Behind the palm rest of a rack keyboard drawer, the thin deck needs support from the tray floor, 12 mm below its underside. With y = 0 at the keyboard's front edge, the touchpad board ends 5 mm in front, its underside 4 mm above the floor, and its 4.2 mm standoffs are centred 17 mm in front; the tray's side walls are 405.5 mm apart inside, and a lead of up to 3.5 mm runs along each. Of a 100 N palm load, 57 N can fall on this support at mid-width; the room is dry, and 3,000 are needed a year.

The free strip between touchpad board and keyboard is 5 mm wide, so only a thin upright fits. I use an angle of 1 mm DC01 steel, with its foot turned forward under the touchpad board.

- **Height:** 11.8 mm, which leaves 0.2 mm under the deck, so the beam never props it up but catches it as it bends.
- **Foot:** 13 mm deep. It stops 0.9 mm short of the touchpad's standoffs and gives room for spot welds to the floor.
- **Length:** 392 mm, which leaves 6.75 mm at each end for the leads.
- **Strength:** 57 N in the middle of a 406 mm span gives 5.8 N m. The angle alone, with I of about 311 mm⁴, sees about 160 MPa; the floor welded to it lowers that.

The strip is laser-cut and bent once. It is coated together with the tray, after welding, so that the weld faces are bare.

The model, in OpenSCAD:

```openscad
// Cross beam. z = 0 is the tray floor; y = 0 is the upright's rear face, 1 mm in front of the keyboard's front edge.

$fn = 96;

T = 1.0;  // sheet thickness
R = 1.0;  // inside bend radius
BEAM_X = 196;
BEAM_FOOT = 13;
BEAM_H = 11.8;

// points of an arc about c, from angle a0 to a1
function arc(c, r, a0, a1, n = $fn / 4) =
    [for (i = [0 : n]) let (a = a0 + (a1 - a0) * i / n) c + r * [cos(a), sin(a)]];

// foot, square bend and leg in one profile
module beam_profile() {
    bend = [-R - T, R + T];
    polygon(concat(
        [[-BEAM_FOOT, 0]],
        arc(bend, R + T, -90, 0),
        [[0, BEAM_H], [-T, BEAM_H]],
        arc(bend, R, 0, -90),
        [[-BEAM_FOOT, T]]
    ));
}

module beam() {
    rotate([90, 0, 90])
        linear_extrude(height = 2 * BEAM_X, center = true)
            beam_profile();
}

beam();
```
